- Keeps a grill's folded leg against the wall during transport; two on each leg, 120,000 a year.
- Datum: the leg's outer corner, where its face and its side flange meet; x outward past the flange, z outward from the face.
- Leg: 0.8 mm stainless, with an opening 14 mm long from x −12.2 to x −7.6.
- Folded, the wall lies behind the leg: 0.8 mm sheet with its far face at z −10.8. It has an opening whose edge is at x −9.65; the sheet continues outward from there.
- Room in the bag: up to z 11.
- The leg must snap in when pressed shut and come free at 30 N of pull on its foot, which is 22 N at each clip.
- Ash, rain, and hands on the leg's edge.

To hold behind the wall's far face, a finger has to go right through the leg. It also has to spring sideways, and from the leg's face to the wall is a short way for that.

So the clip wraps the corner. A lap 11 mm deep and 34 mm long lies on the flange for spot welding, and the top stands 2.9 mm off the leg's face. That lengthens the finger and lets the top flex too, and it uses only 3.5 of the 11 mm of room.

The finger is 12 mm wide and drops through the leg's opening. Its nose reaches about 1.4 mm behind the wall's edge, with flanks at 35° so that it snaps both in and out. From 0.5 mm strip, with a reach of 1.3 mm, I would expect only about 12 N per clip. That is 10 N short of the 22 N asked: the leg would come free at about 16 N on its foot, not 30 N. So the strip is 0.6 mm. Stiffness grows with the cube of the thickness, which gives 12 × (0.6/0.5)³, about 20.7 N; the longer reach brings that to 20.7 × 1.4/1.3, about 22 N. This is still to be tested, and the nose's reach can then be trimmed.

It is 301 spring strip, 0.6 mm thick, with 2 mm inside radii, blanked and formed on a multi-slide. The clip's corners are rounded by 4 mm, because hands touch them.

The part in FreeCAD (millimetres):

```python
"""Edge clip. Spring clip round the leg's edge; its finger snaps behind the wall and keeps the leg folded."""

from math import cos, radians, sin, tan
import FreeCAD as App
import Part
from FreeCAD import Vector

INNER = 8.2  # half the room between the folded walls
STILE_D = 19
SPRING_T, SPRING_R = 0.6, 2
SNAP_ANGLE, SNAP_RAMP, SNAP_LEAD, SNAP_GAP = 35, 4.4, 5.5, 0.6  # the nose of a clip, and its room to the edge that it holds
CLIP_L = 34
CLIP_LAP = 11
CLIP_RISE = 3.5
CLIP_R = 4
FINGER_IN = 10.55  # the finger's outer face keeps SNAP_GAP to the wall's edge
FINGER_W = 12


def run(start, *stretches):
    """The corners of a line, from its start and the heading and length of each stretch."""
    corners = [start]
    for heading, length in stretches:
        x, z = corners[-1]
        corners.append((x + length * cos(radians(heading)), z + length * sin(radians(heading))))
    return corners


def snap_nose(x, keeper, side):
    """The end of a spring finger that points to -z and holds behind a sheet's far face; the nose stands out to one side."""
    return run((x, keeper + SNAP_GAP + 0.1), (side * SNAP_ANGLE - 90, SNAP_RAMP), (-side * SNAP_ANGLE - 90, SNAP_LEAD))


SPRING = (SPRING_T, SPRING_R)
CLIP_Z = CLIP_RISE - SPRING_T / 2
CLIP_WING = SPRING_R + SPRING_T - FINGER_IN
CLIP_LINE = [(CLIP_WING, CLIP_Z), (SPRING_T / 2, CLIP_Z), (SPRING_T / 2, -CLIP_LAP)]
FINGER_LINE = [CLIP_LINE[0], (-FINGER_IN, CLIP_Z), *snap_nose(-FINGER_IN, INNER - STILE_D, 1)]


def section(line, t, radius):
    """Bent sheet seen edge-on, from the corners of its middle line."""
    edges = []
    # up the left side of the line, then back along the other side
    for side in (line, line[::-1]):
        points = [Vector(x, 0, z) for x, z in side]
        ways = [(b - a).normalize() for a, b in zip(points, points[1:])]
        shifts = [Vector(-way.z, 0, way.x) * (t / 2) for way in ways]
        start, end = points[0] + shifts[0], points[-1] + shifts[-1]
        if edges:
            edges.append(Part.LineSegment(here, start).toShape())
        else:
            first = start
        here = start
        for i, corner in enumerate(points[1:-1]):
            angle = ways[i].getAngle(ways[i + 1])
            reach = (radius + t / 2) * tan(angle / 2)
            p = corner - ways[i] * reach + shifts[i]
            q = corner + ways[i + 1] * reach + shifts[i + 1]
            inward = (ways[i + 1] - ways[i]).normalize()
            centre = corner + inward * ((radius + t / 2) / cos(angle / 2))
            middle = centre - inward * centre.distanceToPoint(p)
            edges.append(Part.LineSegment(here, p).toShape())
            edges.append(Part.Arc(p, middle, q).toShape())
            here = q
        edges.append(Part.LineSegment(here, end).toShape())
        here = end
    edges.append(Part.LineSegment(here, first).toShape())
    return Part.Face(Part.Wire(edges))


def round_end(sheet, end, width, corner):
    """Round the two corners of a strip at one end of its middle line."""
    x, z = end
    tips = []
    for side in (1, -1):
        tip = Vector(x, side * width / 2, z)
        tips.append(min(sheet.Edges, key=lambda edge: edge.CenterOfMass.distanceToPoint(tip)))
    return sheet.makeFillet(corner, tips)


def strip(line, width, corner, t, radius):
    """A bent strip that is centred on the plane of its middle line; the corners of its tip are rounded."""
    profile = section(line, t, radius)
    profile.translate(Vector(0, -width / 2, 0))
    return round_end(profile.extrude(Vector(0, width, 0)), line[-1], width, corner)


clip = round_end(strip(CLIP_LINE, CLIP_L, CLIP_R, *SPRING), CLIP_LINE[0], CLIP_L, CLIP_R)
clip = clip.fuse(strip(FINGER_LINE, FINGER_W, 2, *SPRING)).removeSplitter()

result = clip
Part.show(result)
```
